This is the moving deck of a motion platform that a rental firm loads with a seat, an antenna or test gear, 100 kg at most. They drill and tap it for each fixture, so the upper face must come blank and flat, at least 420 mm across in every direction. Below, three steel bosses, 28 mm in diameter, are welded on at 90°, 210° and 330°, centred 215.1 mm from the middle. Each is placed by two 3 mm pins, 11 mm to either side of that point, that stand 3 mm proud. A leg can push with 4 kN. Quantity is 150 a year.

A deck that gets drilled again and again needs metal that holds a thread and takes a weld below. A flat 6 mm sheet of S235 does both: a tapped M6 has one full diameter of thread. It is laser-cut and oiled, not painted.

The outline is a hexagon with 275 mm sides, which is 476 mm across its flats. The bosses lie under the middles of three sides, where the edge is 238 mm from the centre. That leaves 9 mm outside each boss for the weld.

The pins enter from below in holes 3.5 mm deep. With the drill's point that makes 4.4 mm, so 1.6 mm of steel remains and nothing shows on top. The six corners have a 2 mm radius. The plate weighs about 9 kg.

The part in FreeCAD (millimetres):

```python
"""Top plate. Its upper face is blank: it is drilled to suit the seat or fixture that it is to carry."""

import math
import FreeCAD as App
import Part
from FreeCAD import Vector

AZIMUTHS = (90, 210, 330)
BALL_R = 225  # ball joints, from the middle of the top plate
LEAD_IN = 0.5
PLATE_SIDE, PLATE_T, PLATE_CORNER = 275, 6, 2  # its cut edges are deburred by hand
BOSS_L = 30
BOSS_Z = 41
BOSS_TILT = 8  # the bosses lean as the legs do, so the ball joints are straight when the plate is level
PIN_D = 3
PIN_Y = 11
PIN_PROUD = 3
PLATE_Z = (BOSS_Z + BOSS_L) * math.cos(math.radians(BOSS_TILT))  # above the balls


def polar(radius, angle, side=0):
    """The point that lies radius out along that direction, and side to the left of it."""
    c, s = math.cos(math.radians(angle)), math.sin(math.radians(angle))
    return radius * c - side * s, radius * s + side * c


def blind_hole(d, depth):
    """A drilled hole down from the origin, with its point."""
    down = Vector(0, 0, -1)
    bore = Part.makeCylinder(d / 2, depth, Vector(0, 0, 0), down)
    point = Part.makeCone(d / 2, 0, 0.3 * d, Vector(0, 0, -depth), down)
    return bore.fuse(point).removeSplitter()


PLATE_PINS = [polar(BALL_R - PLATE_Z * math.tan(math.radians(BOSS_TILT)), a, side * PIN_Y) for a in AZIMUTHS for side in (-1, 1)]

hole = blind_hole(PIN_D, PIN_PROUD + LEAD_IN).rotated(Vector(0, 0, 0), Vector(1, 0, 0), 180)

corners = [Vector(*polar(PLATE_SIDE, 60 * i), 0) for i in range(6)]
outline = Part.makePolygon(corners + corners[:1])
plate = Part.Face(outline).extrude(Vector(0, 0, PLATE_T))
plate = plate.makeFillet(PLATE_CORNER, [e for e in plate.Edges if abs(e.CenterOfMass.z - PLATE_T / 2) < 1e-3])
plate = plate.cut([hole.translated(Vector(x, y, 0)) for x, y in PLATE_PINS])

result = plate
Part.show(result)
```
